An upright shaft joins motor and rolling piston inside a sealed helium pump. It also has to bring sump oil to its own bearings.

Heights in mm, from the cylinder's floor:

- Lower bearing: bore 22, from −32 to 0. Its top face carries the rotor's weight.
- Main bearing: bore 22, from 34 to 86. The shaft is put in from below.
- Piston: bore 36, 33.97 high, in a cylinder 34 high; it orbits at radius 5.
- All three run with a gap of 0.02 and need oil along their length.
- Motor rotor: bore 20, from 92 to 182, shrunk on.
- Oil pickup: a 12.04 spigot 10 long enters the lower end, at −36; its paddle, 9.6 wide, reaches up to 20.
- Oil slinger: held by an M6 screw on the upper end, at 200.
- Speed 2880 rpm, day and night. Motor torque peaks at 13 N m; the gas pushes sideways with up to 2.7 kN.
- 300 shafts a year.

Three plain bearings at 0.02 mm need hard, round skins, while shaft and eccentric should stay tough inside. Case-hardening steel 16MnCr5 gives both. The shaft is turned in one piece, hardened, then ground.

The journals are 21.98 and the eccentric 35.98, set 5 off the axis. On its thin side the eccentric still stands 2 mm proud of the journal, so the piston slides on over the shaft's end. It is 33.5 high: its underside rests on the lower bearing, and 0.5 mm stays free above.

The rotor's seat is 20.04, for a 0.04 shrink fit, and passes through the main bearing at assembly. Round necks of radius 1 let the grinding wheel run out. At the rotor's neck, 18 mm thick, peak torque gives 11 N/mm² (16 × 13,000 / (π × 18³)).

Oil rises in a 10 mm bore, 95 deep, where the paddle spins it. A 3 mm hole feeds each bearing surface, and a groove 0.7 deep spreads the oil along it.

CAD program (CadQuery, mm):

```python
"""Eccentric shaft, upright: z = 0 is its lower end, 36 below the cylinder's floor.

SHAFT_TOP, OIL_HOLES, OIL_GROOVES and the names in _Z are heights over the ground, where the cylinder's floor lies at 140.
"""

import math
import cadquery as cq

LEAD_IN = 0.5  # chamfer at the mouth of the pickup's seat and round the upper end
CYLINDER_H = 34
CYLINDER_Z = 140
THROW = 5
JOURNAL_D = 22
ECCENTRIC_D = 36
RUNNING = 0.02
SUCTION_Z = CYLINDER_Z + CYLINDER_H / 2
SHAFT_Z, SHAFT_TOP, ROTOR_BORE, PRESS = 104, 340, 20, 0.04
ECCENTRIC_H, NECK_R, NOSE_D = 33.5, 1, 19  # the grinding wheel runs out in round necks
SLINGER_THREAD = 13
CENTRE_D = 8
OIL_BORE, OIL_BORE_L, OIL_HOLE_D, OIL_HOLES = 10, 95, 3, (130, SUCTION_Z, 190)
OIL_GROOVES, GROOVE_R, GROOVE_DEPTH = ((112, 135), (145, 169), (180, 228)), 2, 0.7  # from and to, in each journal
PICKUP_D = 12
PICKUP_L = 10
STACK_Z = 232
STACK_H = 90
SHAFT_D, SHAFT_L, ROTOR_SEAT_D = JOURNAL_D - RUNNING, SHAFT_TOP - SHAFT_Z, ROTOR_BORE + PRESS
ECCENTRIC, ROTOR_SEAT = ((z - SHAFT_Z, z - SHAFT_Z + height) for z, height in ((CYLINDER_Z, ECCENTRIC_H), (STACK_Z, STACK_H)))  # from and to, on the shaft
NECKS = ((JOURNAL_D, ECCENTRIC[0] - NECK_R - 0.2), (JOURNAL_D, ECCENTRIC[1] + NECK_R), (ROTOR_SEAT_D, ROTOR_SEAT[0] + NECK_R))  # diameter and height of their middles
JOURNAL_SKINS = (SHAFT_D / 2, (ECCENTRIC_D - RUNNING) / 2 - THROW, SHAFT_D / 2)  # on the side of the oil holes


def turned(*corners):
    """A section given as diameter, height, revolved about z."""
    return cq.Workplane("XZ").polyline([(d / 2, z) for d, z in corners]).close().revolve(360, (0, 0, 0), (0, 1, 0))


def oil_groove(x, low, high):
    """A round groove along a journal whose skin lies at x."""
    r, s = GROOVE_R, GROOVE_R * math.sqrt(0.5)
    return (
        cq.Workplane("XZ", origin=(x + GROOVE_R - GROOVE_DEPTH, 0, 0))
        .moveTo(0, low - r)
        .threePointArc((s, low - s), (r, low))
        .lineTo(r, high)
        .threePointArc((s, high + s), (0, high + r))
        .close()
        .revolve(360, (0, 0, 0), (0, 1, 0))
    )


shaft = turned((0, 0), (SHAFT_D - 2, 0), (SHAFT_D, 1), (SHAFT_D, ROTOR_SEAT[0]), (ROTOR_SEAT_D, ROTOR_SEAT[0]), (ROTOR_SEAT_D, ROTOR_SEAT[1]),
               (NOSE_D, ROTOR_SEAT[1] + 2), (NOSE_D, SHAFT_L - LEAD_IN), (NOSE_D - 2 * LEAD_IN, SHAFT_L), (0, SHAFT_L))
for d, z in NECKS:
    shaft = shaft.cut(cq.Workplane("XZ").moveTo(d / 2, z).circle(NECK_R).revolve(360, (0, 0, 0), (0, 1, 0)))

eccentric = cq.Workplane("XY", origin=(-THROW, 0, ECCENTRIC[0])).circle((ECCENTRIC_D - RUNNING) / 2).extrude(ECCENTRIC_H)
shaft = shaft.union(eccentric)  # its underside carries the rotor

# oil bore, with the seat of the pickup at its mouth
shaft = shaft.cut(turned((0, 0), (PICKUP_D + 2 * LEAD_IN, 0), (PICKUP_D, LEAD_IN), (PICKUP_D, PICKUP_L + 2), (OIL_BORE, PICKUP_L + 2),
                         (OIL_BORE, OIL_BORE_L), (0, OIL_BORE_L + 0.3 * OIL_BORE)))

for x, z, (low, high) in zip(JOURNAL_SKINS, OIL_HOLES, OIL_GROOVES):
    shaft = shaft.cut(cq.Workplane("YZ", origin=(0, 0, z - SHAFT_Z)).circle(OIL_HOLE_D / 2).extrude(ECCENTRIC_D))
    shaft = shaft.cut(oil_groove(x, low - SHAFT_Z, high - SHAFT_Z))

# M6 thread of the slinger, in a 5 mm drilled hole
thread_end = SHAFT_L - SLINGER_THREAD
shaft = shaft.cut(turned((0, SHAFT_L), (6, SHAFT_L), (6, thread_end), (5, thread_end), (5, thread_end - 3), (0, thread_end - 3 - 0.3 * 5)))
shaft = shaft.cut(turned((0, SHAFT_L), (0, SHAFT_L - CENTRE_D * math.cos(math.radians(30))), (CENTRE_D, SHAFT_L)))  # 60 degree centre

result = shaft
```
